- Output gear for the pan and tilt joints of a robot's head: one piece for both, 300 a year.
- Driven 3:1 by a steel pinion with 17 teeth, module 1.25, 20°, 8 mm wide, its teeth cut 0.1 mm thin for backlash. Centres 42.5 mm.
- Centred on a 32.96 mm spigot, against a flat face with four M3 threads on a 44 mm circle.
- Axial room from that face: 9 mm, but 10.9 mm out to a radius of 25 mm, where the screws' heads turn.
- Torque: 1.9 N m rated, 4 N m peak. A slip clutch limits a forcing hand to 4.8 N m.
- Moves through 90° in use, at up to 60°/s.
- Works in bedrooms at night, close to cables: quiet, and without grease.

Quiet running without grease points to acetal against the steel pinion. The blank is turned and its teeth are hobbed, so 300 a year need no mould.

The ratio and centres fix 51 teeth on a 63.75 mm pitch circle. The width of 8 mm matches the pinion and stays within the 9 mm of room. The screws' button heads add 1.65 mm; they reach 24.9 mm from the axis, so their 9.65 mm stays within the 10.9 mm there. The hardest case is the slipping clutch: 4.8 N m / 31.88 mm = 151 N on a tooth. With a form factor of 0.41 that is 151 / (8 × 1.25 × 0.41) = 37 MPa, against a yield of about 65. The rated torque gives 15 MPa.

The teeth are cut for 0.2 mm of backlash, which leaves room for the plastic to swell. The 33 mm bore centres the gear on its spigot, and four 3.4 mm holes take the screws. Between bore and holes 3.8 mm of wall remains. Both faces are plain, so it fits either joint.

The part in CadQuery (millimetres):

```python
"""Neck gear."""

import math
import cadquery as cq

CLEAR = {2: 2.4, 3: 3.4, 4: 4.5, 5: 5.5, 6: 6.6}  # ISO 273 medium holes
MODULE = 1.25
GEAR_TEETH = 51
BACKLASH = 0.2
GEAR_W = 8
GEAR_BORE = 33
GEAR_BOLT_R = 22


def polar(r, degrees):
    return r * math.cos(math.radians(degrees)), r * math.sin(math.radians(degrees))


def circle_of(r, count, start=0):
    return [polar(r, start + 360 * k / count) for k in range(count)]


GEAR_HOLES = circle_of(GEAR_BOLT_R, 4)


def involute_wheel(teeth):
    """20 degree involute teeth, the first on +x."""
    pitch = MODULE * teeth / 2
    base, root, tip = pitch * math.cos(math.radians(20)), pitch - 1.25 * MODULE, pitch + MODULE
    roll = lambda r: math.degrees(math.tan(a := math.acos(min(base / r, 1))) - a)
    half = lambda r: math.degrees((math.pi * MODULE - BACKLASH) / 4 / pitch) + roll(pitch) - roll(r)
    wheel = cq.Workplane("XY").moveTo(*polar(root, -half(root)))
    for k in range(teeth):
        at = 360 * k / teeth
        wheel = (
            wheel.threePointArc(polar(pitch, at - half(pitch)), polar(tip, at - half(tip)))
            .threePointArc(polar(tip, at), polar(tip, at + half(tip)))
            .threePointArc(polar(pitch, at + half(pitch)), polar(root, at + half(root)))
            .threePointArc(polar(root, at + 180 / teeth), polar(root, at + 360 / teeth - half(root)))
        )
    return wheel.close()


gear = (
    involute_wheel(GEAR_TEETH)
    .extrude(GEAR_W)
    .cut(cq.Workplane("XY").circle(GEAR_BORE / 2).extrude(GEAR_W))
    .cut(cq.Workplane("XY").pushPoints(GEAR_HOLES).circle(CLEAR[3] / 2).extrude(GEAR_W))
)

result = gear
```
